Two 39 mm joint barrels, at right angles, are carried by this body in a hand-moved control arm; 300 are needed a year, for a dry cabin. From the point where their axes cross, one barrel runs along -z from a seat at z = 10 and the other along +y from a seat at y = 26.5. Each brings a 28.96 mm pilot, 0.6 mm high, four M2 screws that enter 2.9 mm on the diagonals at 16.7 mm radius, and at the same radius a 3 mm pin, 2.5 mm deep, at -y on the first seat and -z on the second; inside each seat lies a 28.7 mm round circuit board, from 0.85 to 1.65 mm deep, with parts 2.9 mm tall beneath and two M1.6 screws at 11.3 mm radius, 126 and 306 degrees anticlockwise from the pin, seen from outside. A 5 x 2.8 mm plug must pass from board to board, and either joint may bring 10.6 N·m.

I make the body as two round caps joined by a bridge, milled from a 6061-T6 block in three set-ups. The seats must stay square to each other under load, so one solid piece is better than two caps screwed together.

Each cap is 5.5 mm thick. A 29 mm pocket, 4.7 mm deep, centres the barrel's pilot and takes the board, which rests on two bosses; 3.05 mm remain beneath it for parts 2.9 mm tall. The M2 threads are 4.2 mm deep and stay blind, so the outside is closed.

The second cap's back lies at y = 21, 1.5 mm clear of the first barrel. That gap also holds a 1.5 mm radius under the bridge, where a sharp corner would concentrate the bending.

A slot of 7.6 x 3.4 mm runs through the bridge from pocket to pocket. The plug passes it with 0.24 mm at its corners.

The part in CadQuery (millimetres):

```python
"""Knuckle."""

import math
import cadquery as cq

BARREL = 39
SEAM = 0.2  # edge break at the seams
BOLT_RADIUS = 16.7  # housing screws and stop pin
BOLT_ANGLES = (45, 135, 225, 315)
PIN_HOLE = 3.1
M16 = 1.6
M2 = 2
CAP = 5.5
SWIVEL_FACE = 10
HINGE_BACK = 21
CAP_ROUND = 1.5
COVE, BRIDGE = 2.5, 35.8
BRIDGE_ROOT = 1.5  # radius under the bridge, in the gap behind the swivel's barrel
CAP_POCKET, CAP_POCKET_DEPTH = 29, 4.7
BOARD_SEAT, BOARD_BOSS, BOARD_BOSS_BLEND, BOARD_THREAD = 1.65, 4.4, 2.1, 3.3  # two bosses in each pocket carry its angle board
CAP_THREAD, CAP_PIN_DEPTH = 4.2, 3
PASSAGE_WIDTH, PASSAGE_HEIGHT, PASSAGE_LEVEL, PASSAGE_END = 7.6, 3.4, 12.5, 13  # a plug passes with 0.24 mm at its corners
ANGLE_SCREW_RADIUS = 11.3
WELL_ANGLE = -54


def polar(radius, angle):
    return radius * math.cos(math.radians(angle)), radius * math.sin(math.radians(angle))


def ring_of(radius, angles):
    return [polar(radius, a) for a in angles]


def drilled(diameter, depth):
    """A blind hole from z = 0 downward, with the drill's point."""
    return (
        cq.Workplane("XZ")
        .polyline([(0, 0), (diameter / 2, 0), (diameter / 2, -depth), (0, -depth - 0.18 * diameter)])
        .close()
        .revolve(360, (0, 0), (0, 1))
        .val()
    )


CAP_TOP = SWIVEL_FACE + CAP
HINGE_FACE = HINGE_BACK + CAP
SWIVEL = cq.Plane((0, 0, SWIVEL_FACE), (0, -1, 0), (0, 0, -1))
HINGE = cq.Plane((0, HINGE_FACE, 0), (0, 0, -1), (0, 1, 0))
ANGLE_BOARD_PLACE = cq.Plane((0, 0, -BOARD_SEAT), (*polar(1, 180 + WELL_ANGLE), 0), (0, 0, -1))  # its parts face the pocket's floor
ANGLE_SCREWS = ring_of(ANGLE_SCREW_RADIUS, (0, 180))


def knuckle_skin():
    cap = (
        cq.Workplane("XY", origin=(0, 0, -CAP))
        .cylinder(CAP, BARREL / 2, centered=(True, True, False))
        .faces("<Z")
        .edges()
        .fillet(CAP_ROUND)
        .val()
    )
    diagonal = math.sqrt(0.5)
    bridge = (
        cq.Workplane("YZ", origin=(-BARREL / 2, 0, 0))
        .moveTo(0, SWIVEL_FACE)
        .lineTo(0, CAP_TOP)
        .lineTo(HINGE_BACK - COVE, CAP_TOP)
        .threePointArc(
            (HINGE_BACK - COVE * (1 - diagonal), CAP_TOP + COVE * (1 - diagonal)),
            (HINGE_BACK, CAP_TOP + COVE),
        )
        .lineTo(HINGE_BACK, SWIVEL_FACE - BRIDGE_ROOT)
        .threePointArc(
            (HINGE_BACK - BRIDGE_ROOT * (1 - diagonal), SWIVEL_FACE - BRIDGE_ROOT * (1 - diagonal)),
            (HINGE_BACK - BRIDGE_ROOT, SWIVEL_FACE),
        )
        .close()
        .extrude(BARREL)
        .intersect(cq.Workplane("XZ").cylinder(2 * HINGE_FACE, BRIDGE / 2))
    )
    return (
        cq.Workplane(obj=cap.moved(SWIVEL.location))
        .union(cq.Workplane(obj=cap.moved(HINGE.location)))
        .union(bridge)
    )


def under_board_outline():
    """The pocket round the two bosses, as the angle board lies."""
    return (
        cq.Sketch()
        .circle(CAP_POCKET / 2)
        .push([(x + math.copysign(BOARD_BOSS, x), y) for x, y in ANGLE_SCREWS])
        .slot(2 * BOARD_BOSS, BOARD_BOSS, mode="s")
        .reset()
        .vertices(">X or <X")
        .fillet(BOARD_BOSS_BLEND)
        .reset()
    )


room = (
    cq.Workplane("XY", origin=(0, 0, -BOARD_SEAT))
    .cylinder(BOARD_SEAT, CAP_POCKET / 2, centered=(True, True, False))
    .union(
        cq.Workplane(ANGLE_BOARD_PLACE)
        .placeSketch(under_board_outline())
        .extrude(CAP_POCKET_DEPTH - BOARD_SEAT)
    )
    .union(
        cq.Workplane(ANGLE_BOARD_PLACE)
        .pushPoints(ANGLE_SCREWS)
        .circle(M16 / 2)
        .extrude(BOARD_THREAD)
    )
    .union(cq.Workplane(obj=cq.Solid.makeCone(CAP_POCKET / 2, CAP_POCKET / 2 + SEAM, SEAM, cq.Vector(0, 0, -SEAM))))
    .val()
)
thread = drilled(M2, CAP_THREAD)
pin_hole = drilled(PIN_HOLE, CAP_PIN_DEPTH)

knuckle = knuckle_skin()
for place in (SWIVEL, HINGE):
    knuckle = knuckle.cut(cq.Workplane(obj=room.moved(place.location)))
    for x, y in ring_of(BOLT_RADIUS, BOLT_ANGLES):
        knuckle = knuckle.cut(cq.Workplane(obj=thread.moved(place.location * cq.Location((x, y, 0)))))
    knuckle = knuckle.cut(cq.Workplane(obj=pin_hole.moved(place.location * cq.Location((BOLT_RADIUS, 0, 0)))))

passage = (
    cq.Workplane("XZ", origin=(0, PASSAGE_END, PASSAGE_LEVEL))
    .slot2D(PASSAGE_WIDTH, PASSAGE_HEIGHT)
    .extrude(PASSAGE_END - HINGE_FACE)
)

result = knuckle.cut(passage)
```
